This is the outer skin of a small control panel on a bench washer: the user reads the display and presses four keys through it. Millimetres from the panel's middle, x toward the front, y across, z up from the backing plate's face.

- The plate is flat, 74 x 98. Its slot, 26 x 68 about x 14.5, leaves the skin unsupported over the keys.
- Key tops, 3.5 in diameter, stand at x 14.5, y ±8 and ±24, z 1.0, and travel 0.25. They must not be pressed at rest.
- A key should take 2 to 4 N.
- A clear pane, 22 x 69, lies flush in the plate at x -15 and is glued to this part from below. Under it is the display's glass, 16 x 64.5.
- The housing's edge stands only 0.42 above the plate at the front and 0.34 at the rear; the skin's edge must stay below it.
- Wiped with detergent and ethanol.
- Yearly need: 1,500.

The skin has to bend at four places and stay glued down everywhere else. PET foil of 0.28 mm does both: it is flexible, stands ethanol, and its edge stays 0.34 - 0.28 = 0.06 mm below the housing's at the rear, so the glue under it must be thinner than that. It is formed over a tool, then routed to 74 x 98 mm.

Each key is a raised triangle with rounded corners and 45 degree flanks. Its underside is 1.1 mm high, so it clears the key top by 0.1 mm and does not hold the switch down. A press moves it 0.1 + 0.25 = 0.35 mm. The triangles end about 4 mm short of the slot's ends, which leaves a free strip to flex.

The display window is a 13 x 57 mm cut-out. It overlaps the pane by 4.5 mm along the long sides and 6 mm at the ends, which gives the glue its area and hides the rim of the display's glass.

The part in build123d (millimetres):

```python
"""Keypad foil."""

from build123d import *

CUT = Mode.SUBTRACT
PAD_L = 74
PAD_W = 98
FOIL_T = 0.28
LCD_X = -15
WINDOW = (13, 57)
KEY_X = 14.5
KEY_Y = (-24, -8, 8, 24)
KEY_R = 6.5
KEY_RISE = 1.1


def about(middle, size):
    return middle - size / 2, middle + size / 2


def block(x, y, z, r=0, taper=0):
    """A block between limits, x and y taken at z[0]. It narrows toward z[1], which may lie below."""
    with BuildPart() as solid:
        with BuildSketch():
            RectangleRounded(x[1] - x[0], y[1] - y[0], r) if r else Rectangle(x[1] - x[0], y[1] - y[0])
        extrude(amount=abs(z[1] - z[0]), taper=taper)
    return Location((sum(x) / 2, sum(y) / 2, z[0]), (180 * (z[1] < z[0]), 0, 0)) * solid.part


def foil_form(rise):
    """The embossing tool, or with rise the foil's outer face."""
    with BuildPart() as form:
        add(block(about(0, PAD_L), about(0, PAD_W), (-1, rise), 2))
        with BuildSketch(Plane.XY.offset(rise)) as keys:
            with Locations(*[(KEY_X, y) for y in KEY_Y]):
                RegularPolygon(KEY_R + 1.5 + rise, 3, rotation=180)
            fillet(keys.vertices(), 1.5)
        extrude(amount=KEY_RISE, taper=45)
    return form.part


with BuildPart() as foil:
    add(foil_form(FOIL_T))
    add(foil_form(0), mode=CUT)
    add(block(about(LCD_X, WINDOW[0]), about(0, WINDOW[1]), (-1, 1), 1), mode=CUT)

result = foil.part
```
